The rear of a tape magazine is closed by a plate that also guides the last column of cartridges, takes the clamping force of the stack and leads the magazine into its guide. With x outward (left, seen from the front) from the mouth, y rearward from the last segment's rim and z from mid-height, the section is 119 x 124.2 mm, and the guide it must find leaves under 1 mm of play sideways and 0.5 mm in height. Five slots, 22 mm high with floors at z -58.75 and every 24 mm above, hold cartridges whose near side lies 7.05 mm in front of the rim, with 0.5 mm of play either way, and a gripper needs 18 mm of free depth at the mouth. Two 4 mm rods at x 111.3, z ±54.5 carry springs 8 mm across and 15 mm long as fitted, 136 N each; rod ends may reach y 14, a bulkhead stands at y 21, and fixing heads lie in the guide's path between x 30 and 88. The last segment is open at its rim, with walls 1.8 mm thick and a hollow runner at each outer corner; grooves in its roof and floor, out to x 19.5 and between y -7 and -4, take hooks. Needed: 4,000 a year.

Guiding, clamping and finding the way in all fall to one polycarbonate moulding, with a plate 2.5 mm thick.

The springs are too long to stand behind the plate, so each sits in a cup sunk 8.5 mm forward of the rim. The cup's floor is 2 mm thick; 136 N round an 8.5 mm circle shears it at 136 / (π x 8.5 x 2) = 2.5 MPa.

Toward the cartridges the plate carries shelves up to 16 mm deep and side rails 6.55 mm high, with a lead-in at the mouth. Notches 18 mm deep leave room for the gripper.

Toward the rear, four tapered tongues reach y 11.5. They narrow by 3 mm at each side and 1.2 mm in height, more than the guide's play, so the magazine finds its way in by hand. The gap between them, x 28 to 90, passes the fixing heads. Three ribs, 3 mm deep, stiffen the back.

Lips and two hooks at the front join the last segment.

The model, in CadQuery:

```python
"""Left end plate. Drawn with x outward, then mirrored: in the result, outward is -x."""

from math import radians, tan
import cadquery as cq

SIDES = (-1, 1)
DRAFT = 0.5
MAG_W, MAG_BACK, MAG_HALF, RUNNER_Z, MAG_WALL = 119, 105, 62.1, 47, 1.8
COLUMN_PITCH = 121.5
ROWS = 5
SLOT_H = 22
SLOT_W = 106.4
DIVIDER = 2
ROW_PITCH = SLOT_H + DIVIDER
SLOT_TOP = 59.25
SLOT_FLOORS = [SLOT_TOP - SLOT_H - (ROWS - 1 - k) * ROW_PITCH for k in range(ROWS)]
TAPER = COLUMN_PITCH * tan(radians(DRAFT))
GUIDE_H = (COLUMN_PITCH - DIVIDER - SLOT_W) / 2
FINGER_X, FINGER_H, NOTCH_D, SHELF_L, LEAD_IN = 1.5, 9.5, 18, 16, 1
SPIGOT_L, SPIGOT_Z = 3, MAG_HALF - MAG_WALL - 0.15
HOOK_X = (7, 19)
HOOK_NECK = 4.3
HOOK_L = 6.5
HOOK_Z = MAG_HALF - MAG_WALL + 0.5
END_T = 2.5
TIE_RODS = [(111.3, s * 54.5) for s in SIDES]
TAIL_L, TAIL_TAPER, TAIL_GAP = 9, 3, (28, 90)
TIE_HOLE = 4.5
TIE_CUP = 8.5


def across(y):
    """Sketch plane (x, z) that faces the front."""
    return cq.Workplane("XZ", origin=(0, y, 0))


def block(x0, x1, y0, y1, z0, z1):
    center = ((x0 + x1) / 2, (y0 + y1) / 2, (z0 + z1) / 2)
    return cq.Workplane("XY", origin=center).box(abs(x1 - x0), abs(y1 - y0), abs(z1 - z0))


def posts(y, d, length, taper):
    """Round bosses or holes on the tie rods that start at y and narrow toward the front."""
    cone = cq.Solid.makeCone(d / 2, d / 2 - length * tan(radians(taper)), length)
    return across(y).pushPoints(TIE_RODS).eachpoint(lambda loc: cone.moved(loc), True)


def rib(x0, x1, z0, z1, height):
    """A drafted rectangular rib on the front face."""
    return (
        across(0)
        .moveTo((x0 + x1) / 2, (z0 + z1) / 2)
        .rect(x1 - x0, z1 - z0)
        .extrude(height, taper=DRAFT)
    )


def magazine(y):
    """The magazine's outline from y to the front face, with a runner at each outer corner."""
    x, back, top, step = MAG_W, MAG_BACK, MAG_HALF, RUNNER_Z
    return (
        across(y)
        .polyline([(0, -top), (x, -top), (x, -step), (back, -step), (back, step), (x, step), (x, top), (0, top)])
        .close()
        .extrude(y)
        .edges("|Y")
        .edges(">X")
        .fillet(3)
    )


def slot_guides():
    """Shelves, finger tips and side rails on the front face."""
    back, top = MAG_BACK - MAG_WALL - TAPER, SLOT_TOP
    # The lowest slot has shelves too, as the draft lets the floor fall away
    guides = rib(NOTCH_D + 2, back, -SPIGOT_Z, SLOT_FLOORS[0], SHELF_L - 2)
    for floor in SLOT_FLOORS:
        roof = floor + SLOT_H
        guides = guides.union(
            rib(FINGER_X, FINGER_X + DIVIDER, roof - FINGER_H, min(roof + DIVIDER, top), GUIDE_H)
        ).union(rib(FINGER_X, back, roof - FINGER_H, roof - FINGER_H + DIVIDER, GUIDE_H))
        if roof < top - 1:
            nose, under, over = NOTCH_D + 2, roof, roof + DIVIDER
            shelf = (
                across(0)
                .polyline([(nose, under + 0.5), (nose + 3, under), (back, under), (back, over), (nose + 3, over), (nose, over - 0.5)])
                .close()
                .extrude(SHELF_L, taper=DRAFT)
            )
            guides = guides.union(rib(FINGER_X, NOTCH_D + 4, roof, roof + DIVIDER, GUIDE_H)).union(shelf)
    # lead-in for the cartridge
    tip = -GUIDE_H
    lead_in = (
        cq.Workplane("XY")
        .polyline([(FINGER_X - 0.3, tip + 1.8), (FINGER_X + 1.5, tip - 0.3), (FINGER_X - 0.3, tip - 0.3)])
        .close()
        .extrude(MAG_HALF, both=True)
    )
    return guides.cut(lead_in)


def spigot(s):
    """A lip that enters the open end of the piece in front, and a hook over which its roof or floor springs."""
    z = SPIGOT_Z
    barb = [(0, z - 1.5), (-HOOK_L, z - 1.4), (-HOOK_L, z - 0.3), (-HOOK_NECK - 0.6, HOOK_Z), (-HOOK_NECK, HOOK_Z), (-HOOK_NECK, z), (0, z)]
    hook = (
        cq.Workplane("YZ", origin=(HOOK_X[0], 0, 0))
        .polyline([(u, s * v) for u, v in barb])
        .close()
        .extrude(HOOK_X[1] - HOOK_X[0])
    )
    return block(24, 88, -SPIGOT_L, 0, s * (z - 1.4), s * z).union(hook)


def tail(s):
    """Two tapered tongues that find the guide, and pass the fixing heads"""
    root, tip = END_T - LEAD_IN, END_T + TAIL_L
    root_z0, root_z1 = MAG_HALF - 2.5, MAG_HALF
    tip_z0, tip_z1 = MAG_HALF - 2.35, MAG_HALF - 1.2
    return (
        across(tip)
        .moveTo(MAG_W / 2, s * (tip_z0 + tip_z1) / 2)
        .rect(MAG_W - 2 * TAIL_TAPER, tip_z1 - tip_z0)
        .workplane(offset=tip - root)
        .moveTo(MAG_W / 2, s * (root_z0 + root_z1) / 2)
        .rect(MAG_W, root_z1 - root_z0)
        .loft(ruled=True)
        .intersect(magazine(tip))
        .cut(block(*TAIL_GAP, 0, tip, -MAG_HALF, MAG_HALF))
    )


plate = magazine(END_T).faces(">Y").edges().chamfer(LEAD_IN)
for s in SIDES:
    plate = plate.union(tail(s))

# Gripper notches; the lower hook stands on the sill below them
plate = plate.cut(block(-1, FINGER_X, 0, END_T, SLOT_FLOORS[0], SLOT_TOP + 0.3))
for floor in SLOT_FLOORS:
    plate = plate.cut(block(-1, NOTCH_D, 0, END_T, floor, floor + SLOT_H - FINGER_H))

plate = plate.union(slot_guides())
for s in SIDES:
    plate = plate.union(spigot(s))

# Cups for the tie springs, which enter the runners, and stiffening ribs
cup = TIE_CUP + DIVIDER
plate = (
    plate.union(posts(0, 11, cup, DRAFT))
    .cut(posts(END_T, 8.5, END_T + TIE_CUP, DRAFT))
    .cut(across(0).pushPoints(TIE_RODS).circle(TIE_HOLE / 2).extrude(cup))
    .cut(posts(1 - cup, TIE_HOLE, 1, -45))  # lead the tie rods into their holes
)
for z in (-RUNNER_Z, 0, RUNNER_Z):
    plate = plate.union(block(NOTCH_D + 4, MAG_BACK - 4, END_T, END_T + 3, z - 0.8, z + 0.8))

result = plate.mirror("YZ")
```
